A threaded sleeve locks the folding joint of a drone's arm, and this part must keep the shut sleeve from unscrewing and show at a glance when it is open. It sits on the side of the arm's 50 mm tube, held by two M5 screws 50 and 68 mm behind the shut sleeve's rear face, which is 64 mm across outside with a 1 mm chamfer and leaves 1.9 mm between its thread and the tube. Pressed by a thumb with less than 20 N, it must let the sleeve run 18 mm back over it, outdoors in rain and dust, on 400 arms a year.

A single leaf spring does both jobs: it stands up behind the sleeve when that is home, and lies flat under it when it isn't. It is laser-cut from 0.8 mm stainless spring strip, 10 mm wide, and bent once by 5°.

The leaf is 40 mm long, so its tip rises 40 × sin 5° = 3.5 mm. That puts it behind the sleeve's rear face, which runs from 1.9 to 6 mm above the tube, with about 0.4 mm of gap. Pressed flat, 0.8 mm of steel passes in the 1.9 mm under the thread.

Flattening it takes 3 × 193,000 × 0.427 × 3.5 / 40³ = 14 N. The stress at the bend is then 13.5 × 40 / 1.07 = 505 MPa, about half of what hard 301 strip bears. The flat tail is 36 mm long and has two 5.5 mm holes.

The model, in build123d:

```python
"""Lock catch. Its tail lies on z = 0, and the leaf rises from the origin toward -x.

The shut sleeve's rear face is at x = -40.3. TUBE_X, which is that face, and TUBE_SCREW_X are counted from the arm's hinge.
"""

import math
from build123d import *

CLEAR = {3: 3.4, 4: 4.5, 5: 5.5, 6: 6.6, 8: 9}  # clearance holes
TUBE_X = 100
CATCH_L, CATCH_TAIL, CATCH_W, CATCH_T, CATCH_BEND, CATCH_ANGLE = 40, 36, 10, 0.8, 4, 5  # a leaf springs up behind the shut sleeve; a thumb presses it flat with 14 N
CATCH_X = TUBE_X + 0.3 + CATCH_L
TUBE_SCREW_X = (150, 168)


def polar(r, angle):
    return r * math.cos(math.radians(angle)), r * math.sin(math.radians(angle))


def bent_section(points, thickness, radius):
    """A strip along its middle line, with that inside radius at the bends."""
    with BuildSketch() as section:
        with BuildLine():
            FilletPolyline(*points, radius=radius + thickness / 2)
        trace(line_width=thickness)
    return section.sketch


CATCH_SCREWS = [(x - CATCH_X, 0) for x in TUBE_SCREW_X]

mid, (tip, rise) = CATCH_T / 2, polar(CATCH_L, 180 - CATCH_ANGLE)
with BuildPart() as catch:
    with BuildSketch(Plane.XZ):
        add(bent_section([(tip, mid + rise), (0, mid), (CATCH_TAIL, mid)], CATCH_T, CATCH_BEND))
    extrude(amount=CATCH_W / 2, both=True)
    with Locations(*CATCH_SCREWS):
        Hole(CLEAR[5] / 2)

result = catch.part
```
